This one shields a mains control board from stray leads and tools when an electrician has the cabinet open. Air has to pass up through it, and it must come off from the front.

Zero is on the mounting plate's face, on the centreline, level with the board's lower edge. The board is 104 wide and 88 high and stands 8.5 mm off the plate. With plugs and looms it reaches 48 mm out. Looms leave sideways in the lowest 20 mm, up to 42 mm from the plate. The plate has M4 tapped holes at x ±64, 30 up. It also has M5 nuts on 10 mm washers at x ±69, 42 up, which must stay reachable. The cabinet's roof is 93 up, and you may come 70 mm forward. The frame of the door opening hangs down to 59 up, 115 mm in front of the plate. Power leads arch up to just below the board.

Indoors, 5 to 40 °C, no load but handling. 3,000 a year.

A hat section does it: one strip of 0.91 mm DC01 with four bends, open above and below so warm air rises through it. Laser and press brake need no tool of their own, and powder coat protects the steel.

Coated all over, though, the cover would have no sure contact with the earthed plate, and a chafed mains lead could make it live under the electrician's hand. So the backs of both feet are masked up to the bend, 15 x 12 mm each, and the screws press bare steel on the galvanised plate. Indoors, and pressed against zinc, that steel needs no coat.

It is 110 mm wide outside, which leaves 2 mm beside the board, and 52 mm deep, which leaves 3 mm in front of the looms. It is 89 mm high, so it covers the whole board and stays 5 mm under the roof.

The sides are cut away for the lowest 25 mm, from the plate out to 45 mm. Looms pass there, and the cover draws forward over them. Its top is 29 mm too high for the door opening, so after 61 mm it goes down 30 mm, where the cut-away sides clear the power leads, and then out. Only a 7 mm return is left at the front, which keeps that edge stiff.

The feet reach out 16 mm but are only 12 mm high. They end 1 mm below the nuts' washers. Their 5 mm holes give the M4 screws 1 mm of play.

The part in OpenSCAD (millimetres):

```openscad
// Board cover. A hat over the control board, open above and below for air and wires.
// Here z = 0 is the cover's lower edge, 1 mm below the board's; SHIELD_Z is its height in the cabinet.

$fn = 96;
eps = 0.01;

SHEET = 0.91;
HALF = SHEET / 2;
SHIELD_W = 110;
SHIELD_DEPTH = 52;
SHIELD_H = 89;
SHIELD_Z = 233;
SHIELD_FOOT = 16;
SHIELD_NOTCH = 25;
SHIELD_FOOT_H = 12;
SHIELD_SCREWS = [for (x = [-64, 64]) [x, SHIELD_Z + SHIELD_NOTCH + SHIELD_FOOT_H / 2]];

BEND = 1.5 * SHEET;  // bend radius on the middle line
SPARE = 10;          // the hat's outline runs on past the feet, to be trimmed

// Rectangle centred on the z axis, from z0 to z1.
module block(w, h, z0, z1) {
    translate([-w / 2, -h / 2, z0]) cube([w, h, z1 - z0]);
}

// Area within the hat, up to a skin at distance s outside the sheet's middle line.
module within(s) {
    convex = BEND + s;
    concave = BEND - s;
    side = [
        [SHIELD_W / 2 - HALF, HALF - SHIELD_DEPTH],
        [SHIELD_W / 2 - HALF, -HALF],
        [SHIELD_W / 2 + SHIELD_FOOT + SPARE, -HALF],
        [SHIELD_W / 2 + SHIELD_FOOT + SPARE, SPARE]
    ];
    offset(r = convex) offset(delta = -convex)
        offset(r = -concave) offset(delta = concave)
            offset(delta = s)
                polygon(concat(side, [for (i = [3:-1:0]) [-side[i][0], side[i][1]]]));
}

// Sheet folded along its middle line.
module folded() {
    width = SHIELD_W + 2 * SHIELD_FOOT;
    intersection() {
        difference() {
            within(HALF);
            within(-HALF);
        }
        translate([-width / 2, -SHIELD_DEPTH - 1])
            square([width, SHIELD_DEPTH + 1 + SPARE / 2]);
    }
}

difference() {
    linear_extrude(SHIELD_H) folded();

    // clears the looms, and the power leads as the cover is taken out
    block(2 * SHIELD_W, 2 * (SHIELD_DEPTH - 7), -eps, SHIELD_NOTCH);

    // the feet stop short of the plate's nuts; their backs, at y = 0, are masked from the powder coat to earth the cover
    block(2 * SHIELD_W, 8, SHIELD_NOTCH + SHIELD_FOOT_H, SHIELD_H + eps);

    for (p = SHIELD_SCREWS)
        translate([p[0], eps, p[1] - SHIELD_Z])
            rotate([90, 0, 0])
                cylinder(d = 5, h = SHEET + 2 * eps);
}
```
